A plastic tank of disinfectant stands on foam pads in a sheet-metal tray, and two of these parts hold it down, 260 mm apart. 80 a year.

The tank is 430 mm wide. Its pads are 10 mm thick when free and should be squeezed to 7, which puts the tank's top 227 mm above the tray. Across the top, where each part goes, the tank has a groove 5 mm deep with a 33 mm wide floor. The tray has M5 threads 227 mm to each side of the tank's middle, and its upturned lips begin at about 247 mm. Tank and liquid weigh 47 kg; reckon with 2 g upward over kerbs, about 230 N at each of the four fixings. Spilt disinfectant will run over it, and the tank has to come out for cleaning.

I use one strip over the tank, screwed down at both feet, so that four screws free the tank. 304 needs no coating, but disinfectants with chlorine pit it in time, first under the feet and the screw heads, so their spills must be rinsed off with water. The blank is laser cut from 2 mm sheet, 30 mm wide, and folded four times.

The height does the clamping. The underside of the top is 222 mm above the tray, exactly the groove's floor with the pads at 7 mm. Screwing the feet down therefore sets the squeeze, with nothing to adjust. The strip lies in the groove with 1.5 mm to spare at each edge, and this stops the tank sliding fore and aft.

The legs stand 1.5 mm clear of the tank's sides. The feet end at 238 mm, short of the tray's lips, with 5.5 mm holes at 227.

The squeezed pads push up too. To hold a full tank at 7 mm they must bear its 460 N, and over a kerb the strips take that as well, 115 N more at each foot. So 345 N acts about 9.5 mm from the screw, or 3.3 Nm. Across the screw's hole, on 24.5 × 2 mm, that is 201 MPa, just short of 304's yield of about 205. But 460 N is the least the pads may push, and at about 490 N the feet begin to yield. No foam is that exact, so 2 mm is too thin: the strip must be 3 mm thick, which brings the same load down to 84 MPa and leaves room for firmer foam.

CAD program (build123d, mm):

```python
"""Tank strap."""

from build123d import *

SIDES = (1, -1)  # right, left
CLEAR = {3: 3.4, 4: 4.5, 5: 5.5, 6: 6.6, 8: 9, 10: 11}  # clearance holes by thread
tank_size = (430, 500, 220)
tank_pad_gap = 7
tank_play = 1.5
strap_w = 30
strap_t = 2
strap_sink = 5
strap_foot = 238
strap_screw_x = 227


def folded(points, t, r, plane):
    """The section of a folded sheet: one face follows the points, and the metal lies to their left."""
    face = [Vector(*p) for p in points]
    left = [Vector(a.Y - b.Y, b.X - a.X).normalized() for a, b in zip(face, face[1:])]
    pairs = list(zip(left[:1] + left, left + left[-1:]))
    back = [p + (m + n) * (t / (1 + m.dot(n))) for p, (m, n) in zip(face, pairs)]
    with BuildSketch(plane) as sketch:
        Polygon(*[(p.X, p.Y) for p in face + back[::-1]], align=None)
        for a, b, (m, n) in list(zip(face, back, pairs))[1:-1]:
            inside, outside = (b, a) if m.cross(n).Z > 0 else (a, b)
            fillet(sketch.vertices().sort_by_distance(inside)[0], r)
            fillet(sketch.vertices().sort_by_distance(outside)[0], r + t)
    return sketch.sketch


def holes(points, d):
    """Through holes along Z."""
    with Locations(list(points)):
        Hole(d / 2)


inside, under = tank_size[0] / 2 + tank_play, tank_pad_gap + tank_size[2] - strap_sink
with BuildPart() as part:
    extrude(folded([(-strap_foot, 0), (-inside, 0), (-inside, under), (inside, under), (inside, 0), (strap_foot, 0)], strap_t, 2, Plane.XZ), strap_w / 2, both=True)
    holes([(s * strap_screw_x, 0) for s in SIDES], CLEAR[5])

result = part.part
```
